Make the hub that joins a soft tyre to the driven axle of a small radio-controlled toy. The tyre is a plain elastic ring, 24.5 mm bore, 30 mm outside and 6.5 mm wide, and it has to stay put sideways when the toy steers. The axle is 2.5 mm steel with a knurl 4.7 mm long that starts 0.8 mm from its end; it is pushed in from the toy's inner side. Each hub carries up to 2.5 N of weight and passes 0.044 N m at the motor's current limit, on floors and carpet, with drops. There is about 9 mm between the drive's bearing wall and the chassis's side. Yearly need: 120,000, two per toy.

A stretched tyre needs no glue if the seat is a little larger than its bore, so the seat is 25 mm for 24.5. A flange, 27 mm across and 1 mm thick, stops the tyre from creeping inward.

The torque goes through the knurl: 0.044 N m at 1.25 mm radius is 35 N. The bore is 2.46 mm, so the knurl bites, and a 5.6 mm boss backs it. A 3 mm counterbore, 1.5 mm deep on the inner side, leads the axle in straight and leaves about 4 mm of knurl gripped.

The hub is moulded in ABS. A solid disc would sink and cool slowly, so it is hollowed from the outer side to a 1.6 mm web, leaving a rim about 1.5 mm thick. Five 1.2 mm spokes tie rim to boss. With the tyre on, it is 7.5 mm wide, which leaves room on both sides.

The part in build123d (millimetres):

```python
"""Wheel."""

import math
from build123d import *

def polar(centre, radius, degrees):
    return centre[0] + radius * math.cos(math.radians(degrees)), centre[1] + radius * math.sin(math.radians(degrees))


def heading(a, b):
    return math.degrees(math.atan2(b[1] - a[1], b[0] - a[0]))


WALL = 1.6
DRAFT, RIB_DRAFT = 1, 0.6
PIN_FAST = 2.46
WHEEL_W = 7.5
HUB_D = 25


def outline(*points):
    """A closed sketch; a third number rounds that corner."""
    with BuildSketch() as sketch:
        Polygon(*(p[:2] for p in points), align=None)
        for p in points:
            if len(p) > 2:
                fillet(sketch.vertices().sort_by_distance((*p[:2], 0))[0], p[2])
    return sketch.face()


def disc(d, at=(0, 0)):
    return Face(Wire.make_circle(d / 2, Plane((*at, 0))))


def discs(d, places):
    return [disc(d, at) for at in places]


def strip(a, b, wide):
    way = heading(a, b)
    return outline(*(polar(p, wide / 2, way + side) for p, side in ((a, 90), (a, -90), (b, -90), (b, 90))))


def prisms(axis, start, end, sketches, draft=DRAFT):
    """Sketches drawn out along an axis, narrowing from start to end. Across x they are (y, z), across y (x, z)."""
    plane, sign = {"x": (Plane.YZ, 1), "y": (Plane.XZ, -1), "z": (Plane.XY, 1)}[axis]
    base, way, solids = plane.offset(sign * start), plane.z_dir * sign * (end - start), []
    for sketch in sketches:
        solid = Solid.extrude(base * sketch, way)
        walls = [f for f in solid.faces() if abs(f.normal_at().dot(way)) < 1e-3]
        solids.append(solid.draft(walls, Plane(base.origin, z_dir=way), draft) if draft else solid)
    return solids


def pad(axis, start, end, *sketches, draft=DRAFT, within=None, at=None, mode=Mode.ADD):
    """A drafted extrusion; within is a body that trims it, at a place to put it."""
    solids = prisms(axis, start, end, sketches, draft)
    if within:
        solids = [part for solid in solids for part in (solid & within).solids()]
    add([at * solid for solid in solids] if at else solids, mode=mode)


def pocket(*args, **words):
    pad(*args, **words, mode=Mode.SUBTRACT)


def bore(axis, start, end, d, *places, **words):
    pocket(axis, start, end, *discs(d, places), draft=0, **words)


with BuildPart() as wheel:
    pad("z", 0, WHEEL_W - 1, disc(HUB_D), draft=RIB_DRAFT)
    pad("z", 0, 1, disc(HUB_D + 2), draft=0)
    pocket("z", WHEEL_W - 1, WALL, disc(HUB_D - 3))
    pad("z", WALL, WHEEL_W - 1, disc(5.6), *(strip(polar((0, 0), 2, a), polar((0, 0), HUB_D / 2 - 1, a), 1.2)
        for a in range(0, 360, 72)), draft=RIB_DRAFT)
    bore("z", 0, WHEEL_W, PIN_FAST, (0, 0))
    pocket("z", 0, 1.5, disc(3))

result = wheel.part
```
